This part raises the stage of a bench hardness tester and keeps it from turning or shaking under a 40x objective. Heights are taken from the axis of a fixed key, 5.95 mm in diameter, whose tip stands 15.3 mm from the lift's centre line: a turning bronze nut, Tr38x3, lies 28 to 46 mm above it, and a bronze bush of about 37.95 mm bore, adjustable to a few microns of play, reaches from 50 below to 12 above. The stage's spigot, 20 mm in diameter and 18 long under a 38 mm collar, must travel with its seat from 60 to 169 mm above the key, with a positive stop at both ends and 80 N to lift; a cover closes the space 140 mm below the key, and 400 are made a year.

The nut fixes the thread; the rest follows from travel and guidance. C45 bar is turned, threaded and keyway milled, and the crests are ground to 37.95 mm, because they are also the surface that runs in the bush.

- **Length.** At 197 mm the foot clears the cover by 3 mm at the bottom. At the top about 38 mm of it are still in the bush.
- **Stops.** The keyway is closed, with 109 mm between its end centres, so its ends stop the lift on the key. Its floor lies 2.25 mm below the thread's roots, which gives the key unbroken flanks to bear on.
- **Holding.** The lead angle is atan(3 / (π x 36.5)) = 1.5°, so the stage can't sink by itself.
- **Top.** The thread ends 18 mm below the seat, which leaves 14 of the nut's 18 mm engaged at the lowest point, its entry chamfer included. A 20 mm bore takes the spigot, and an M5 set screw clamps it.

The model, in CadQuery:

```python
"""Lift screw, with z up from its foot. KEY_Z and SCREW_Z are the heights of the key's axis and of the foot in the tester, with the stage 57 mm above its lowest point."""

from math import radians, tan
import cadquery as cq

RUN = 0.05

LIFT_D, LIFT_PITCH, LIFT_DEPTH = 38, 3, 1.75  # ISO 2904 Tr38x3
SCREW_ROOT_W = 0.96
LIFT_DOWN, LIFT_UP = 57, 52
KEY_Z = 150
KEYWAY_W = 6
KEYWAY_FLOOR = 15
SCREW_Z, LIFT_L, LIFT_TURNS = 70, 197, 61
KEYWAY_ENDS = KEY_Z - LIFT_UP - SCREW_Z, KEY_Z + LIFT_DOWN - SCREW_Z
LIFT_RELIEF = LIFT_TURNS * LIFT_PITCH - 2
SPIGOT_D = 20
SPIGOT_L = 18
SPIGOT_CLAMP = 6


def thread_groove(mouth_r, root_r, root_w):
    """One turn of a 30 degree trapezoidal groove."""
    mouth_w = root_w + 2 * abs(mouth_r - root_r) * tan(radians(15))
    path = cq.Workplane(obj=cq.Wire.makeHelix(LIFT_PITCH, LIFT_PITCH, root_r))
    return (
        cq.Workplane("XZ")
        .polyline([(root_r, -root_w / 2), (mouth_r, -mouth_w / 2), (mouth_r, mouth_w / 2), (root_r, root_w / 2)])
        .close()
        .sweep(path, isFrenet=True)
    )


def lift_screw_blank():
    length, r, root = LIFT_L, (LIFT_D - RUN) / 2, (LIFT_D - 2 * LIFT_DEPTH - 0.3) / 2
    bore = SPIGOT_D / 2
    blank = (
        cq.Workplane("XZ")
        .polyline([
            (0, 4 / tan(radians(30))), (4, 0),  # centre
            (r - 2, 0), (r, 2),
            (r, LIFT_RELIEF - 2), (root, LIFT_RELIEF), (root, LIFT_RELIEF + 5), (r, LIFT_RELIEF + 5),
            (r, length - 0.5), (r - 0.5, length),
            (bore + 0.5, length), (bore, length - 0.5),
            (bore, length - SPIGOT_L - 2), (0, length - SPIGOT_L - 2),
        ])
        .close()
        .revolve(360, (0, 0, 0), (0, 1, 0))
    )
    keyway = (  # keyway, whose ends are the stops
        cq.Workplane("XZ", origin=(0, KEYWAY_FLOOR, 0))
        .center(0, sum(KEYWAY_ENDS) / 2)
        .slot2D(KEYWAY_ENDS[1] - KEYWAY_ENDS[0] + KEYWAY_W, KEYWAY_W, 90)
        .extrude(-6)
    )
    clamp_hole = cq.Workplane("YZ", origin=(0, 0, length - SPIGOT_CLAMP)).circle(5 / 2).extrude(LIFT_D)
    return blank.cut(keyway).cut(clamp_hole)


groove = thread_groove(LIFT_D / 2 + 0.3, LIFT_D / 2 - LIFT_DEPTH, SCREW_ROOT_W).val()
thread = cq.Workplane().newObject(
    [groove.moved(cq.Location((0, 0, k * LIFT_PITCH))) for k in range(-1, LIFT_TURNS)]
)

result = lift_screw_blank().cut(thread)
```
